Each time a fuse blows, a lineman loosens one nut, takes out the old link's tail and clamps the new one. This is that nut.

- Stud: M8, stainless, standing 24 mm out of its boss.
- Under the nut: the flattened tail, 2 mm; a heavy washer 21 mm across and 4 mm thick; and a spring washer 14.8 mm across and 2 mm thick, which the nut must cover fully without digging its corners in.
- It is worked in thick gloves, by fingers first and then by spanner, many times over the years.
- It must not seize on the stainless stud after years of rain and salt.
- 6,000 a year.

A standard stainless nut would risk galling on the stainless stud, and at 13 mm across flats it is small for a gloved hand. Brass runs well on stainless, so I turn the nut from 18 mm hexagon brass bar, which keeps the flats as drawn, and tin it against the weather.

The hexagon is 8.5 mm high. Below it a round collar, 15 mm across and 1.5 mm high, just covers the 14.8 mm spring washer and keeps the hexagon's corners off it. Together they give 10 mm of M8 thread, more than one diameter, which suits a soft nut that is tightened often.

The washers and the tail take up 8 mm of the stud, so it stands 6 mm proud of the tightened nut and every thread is used. Both ends of the hexagon have 1.5 mm chamfers, which take the sharp corners away from gloves.

The model, in build123d:

```python
"""Clamp nut."""

from build123d import *

M8 = 8
HEX_CORNER = 0.58
CLAMP_HEX, CLAMP_NUT_H, CLAMP_COLLAR, CLAMP_CHAMFER = 18, 8.5, (15, 1.5), 1.5
ON = (Align.CENTER, Align.CENTER, Align.MIN)


def hexagon(flats, height, corner):
    with BuildPart() as part:
        Cylinder(flats * HEX_CORNER, height, align=ON)
        chamfer(part.edges().filter_by(GeomType.CIRCLE), corner)
        with BuildSketch():
            RegularPolygon(flats / 2, 6, major_radius=False)
        extrude(amount=height, mode=Mode.INTERSECT)
    return part.part


with BuildPart() as nut:
    with Locations((0, 0, CLAMP_COLLAR[1])):
        add(hexagon(CLAMP_HEX, CLAMP_NUT_H, CLAMP_CHAMFER))
    Cylinder(CLAMP_COLLAR[0] / 2, CLAMP_COLLAR[1], align=ON)
    Hole(M8 / 2)

result = nut.part
```
